This part joins the leaning mast of a counterweighted lifting cart to its base, and shields the front of the ballast. Measured up its own slope from the base's underside, it meets an 82.55 mm wide mast behind, and in front a solid bar 127 mm wide and about 76 mm high, both on the centreline. The joint bends with up to 5 kN m. Ballast 497 mm wide stands behind it from 208 to 409 mm up, and folded stabilizer arms, 50.8 mm square, pass 252 mm either side of centre, up to 115 mm high. Weight here helps against tipping. It works outdoors, and 150 are made a year.

One thick plate can join, shield and add ballast. I use 25.4 mm S355, plasma-cut and welded in. The front bar overhangs the mast by 22 mm a side, less than the plate's thickness, so the load spreads across without a long, flexible ledge.

The upper part is 524 mm wide and covers the ballast by 13 mm at each side. It rises to 476 mm, above the ballast's top. Lower down, the plate narrows to 400 mm, which leaves about 27 mm to each folded arm; the full width would block them. The slopes between the two widths start at 165 mm and have 20 mm radii, so no sharp notch sits in the edge. The top corners are rounded to 70 mm. At about 45 kg, the plate also does useful work as counterweight.

The part in CadQuery (millimetres):

```python
"""Bulkhead."""

import cadquery as cq

T25 = 25.4
DECK_W = 410
BULKHEAD_W, BULKHEAD_H, BULKHEAD_WAIST = 524, 476, 205

wide, narrow = BULKHEAD_W / 2, DECK_W / 2 - 5
half = [(narrow, -4), (narrow, BULKHEAD_WAIST - 40), (wide, BULKHEAD_WAIST), (wide, BULKHEAD_H)]
bulkhead = (
    cq.Workplane("XY")
    .polyline(half + [(-x, y) for x, y in half[::-1]])
    .close()
    .extrude(T25)
    .edges("|Z exc (<Y or >Y)")
    .fillet(20)
    .edges("|Z and <Y")
    .fillet(10)
    .edges("|Z and >Y")
    .fillet(70)
)

result = bulkhead
```
